We need the spindle that joins the two cranks of a city bicycle and turns in two ball bearings. Measure everything from its middle.

- Bearings, 17 x 31 x 10 mm: inner faces at ±19 mm, pushed on from the ends. Their inner rings are 21 mm over the outside, and the shoulders must touch nothing else.
- Cranks: each has a square hole with 2° on each side, made for a 12.65 mm square at ±62.25 mm. Its mouth is at ±44.5 mm. The hole's corners have a 1.5 mm radius. Both squares must line up.
- Crank bolts: M8 x 1, reaching 12.75 mm into each end.
- A fixed tube of 28 mm bore surrounds the middle.

Worst load: 1,300 N at 152 mm from the middle on a 170 mm crank, so 221 N m plus bending, repeated 100,000 times. Water may get past the cranks. Quantity: 200,000 a year.

Torsion and bending meet where the square enters the crank. It is 13.9 mm over the flats there, but its corners are cut to a 16.9 mm round and the bolt's 7 mm hole runs through it, so the stress is about 810 MPa. I choose 16MnCr5, case-hardened: a hard skin for the flats and seats over a tough core. It is cold extruded, turned, milled, hardened, ground and, except on the bearing seats, zinc-flake coated.

The ends are 16.9 mm round before the flats are cut, so the bearings slide over them. The flats are 20.5 mm long, past the crank's mouth, and run out on an 8 mm radius instead of a sharp step.

Bearing seats are 17.005 mm for a press fit, against 19.5 mm shoulders that stay inside the 21 mm rings. A sharp corner at the shoulder would start a crack, so each seat runs into a shallow cove of 2 mm radius. A rounded waist behind each shoulder leaves only a narrow collar, which draws little load into the cove.

The M8 x 1 thread is 16 mm deep in a 20 mm hole, which leaves room beyond the bolt and for the tap.

The model, in FreeCAD:

```python
"""Spindle."""

import FreeCAD as App
import Part
from FreeCAD import Vector
from math import radians, sin, tan

SQUARE, TAPER = 12.65, 2  # JIS square taper
JOURNAL_D = 17.005
BEARING_W = 10
BEARING_Z = 19
SPINDLE_END, SPINDLE_D, NOSE_D = 124.5 / 2, 19.5, 16.9
WAIST_Z, WAIST_D, WAIST_R, WAIST_FLANK = BEARING_Z - 3.3, 17, 2, 45  # it leaves each shoulder a narrow collar, which draws little load into the cove
COVE = [(0, 2.6), (-0.6, 1.1), (0.15, 0)]  # corners of the blend from seat to shoulder, measured from where these two meet
COVE_R, CORNER_R = 2, 0.4
TIP_D, TIP_L = 16.2, 6  # the square's corners fall away toward the tip, clear of those in the arm
END_CHAMFER, FLAT_L, RUNOUT_R = 0.5, 20.5, 8
BOLT_HOLE, DRILL_POINT, BOLT_THREAD = 20, 1.3, 16
BOLT_D = 8
BOLT_PITCH = 1

cove = [(JOURNAL_D / 2 + r, BEARING_Z + z) for r, z in COVE]
journal_end = BEARING_Z + BEARING_W

# the waist is a V with a rounded bottom
waist_apex = WAIST_D / 2 - WAIST_R * (1 / sin(radians(WAIST_FLANK)) - 1)
waist_half = (SPINDLE_D / 2 - waist_apex) * tan(radians(WAIST_FLANK))

points = [
    (JOURNAL_D / 2, journal_end),
    (NOSE_D / 2, journal_end + 1),
    (NOSE_D / 2, SPINDLE_END - TIP_L),
    (TIP_D / 2, SPINDLE_END - END_CHAMFER),
    (TIP_D / 2 - END_CHAMFER, SPINDLE_END),
    (BOLT_D / 2 + END_CHAMFER, SPINDLE_END),
    (BOLT_D / 2, SPINDLE_END - END_CHAMFER),
    (BOLT_D / 2, SPINDLE_END - BOLT_THREAD),
    ((BOLT_D - BOLT_PITCH) / 2, SPINDLE_END - BOLT_THREAD),
    ((BOLT_D - BOLT_PITCH) / 2, SPINDLE_END - BOLT_HOLE),
    (0, SPINDLE_END - BOLT_HOLE - DRILL_POINT),
    (0, 0),
    (SPINDLE_D / 2, 0),
    (SPINDLE_D / 2, WAIST_Z - waist_half),
    (waist_apex, WAIST_Z),
    (SPINDLE_D / 2, WAIST_Z + waist_half),
    (SPINDLE_D / 2, BEARING_Z),
    *reversed(cove),
]
radii = {cove[1]: COVE_R, cove[2]: CORNER_R, (waist_apex, WAIST_Z): WAIST_R}

corners = [Vector(r, 0, z) for r, z in points]
profile = []
last = corners[0]
for point, before, corner, after in zip(
    points[1:], corners, corners[1:], corners[2:] + corners[:1]
):
    if point in radii:
        radius = radii[point]
        back = (before - corner).normalize()
        ahead = (after - corner).normalize()
        half_angle = back.getAngle(ahead) / 2
        start = corner + back * (radius / tan(half_angle))
        middle = corner + (back + ahead).normalize() * (radius / sin(half_angle) - radius)
        end = corner + ahead * (radius / tan(half_angle))
        profile.append(Part.LineSegment(last, start).toShape())
        profile.append(Part.Arc(start, middle, end).toShape())
        last = end
    else:
        profile.append(Part.LineSegment(last, corner).toShape())
        last = corner
profile.append(Part.LineSegment(last, corners[0]).toShape())

spindle = Part.Face(Part.Wire(profile)).revolve(Vector(0, 0, 0), Vector(0, 0, 1), 360)

# the four flats, each with a round run-out
inner, outer = SQUARE / 2, SQUARE / 2 + 2 * RUNOUT_R
bottom, top = SPINDLE_END - FLAT_L, SPINDLE_END + FLAT_L
sides = Part.makePolygon([
    Vector(inner, -NOSE_D, bottom),
    Vector(inner, -NOSE_D, top),
    Vector(outer, -NOSE_D, top),
    Vector(outer, -NOSE_D, bottom),
])
runout = Part.Arc(
    Vector(outer, -NOSE_D, bottom),
    Vector(inner + RUNOUT_R, -NOSE_D, bottom - RUNOUT_R),
    Vector(inner, -NOSE_D, bottom),
).toShape()
flat = Part.Face(Part.Wire(sides.Edges + [runout])).extrude(Vector(0, 2 * NOSE_D, 0))
flat = flat.rotated(Vector(SQUARE / 2, 0, SPINDLE_END), Vector(0, 1, 0), -TAPER)
for turn in range(0, 360, 90):
    spindle = spindle.cut(flat.rotated(Vector(0, 0, 0), Vector(0, 0, 1), turn))

result = spindle.fuse(spindle.mirror(Vector(0, 0, 0), Vector(0, 0, 1)))
Part.show(result)
```
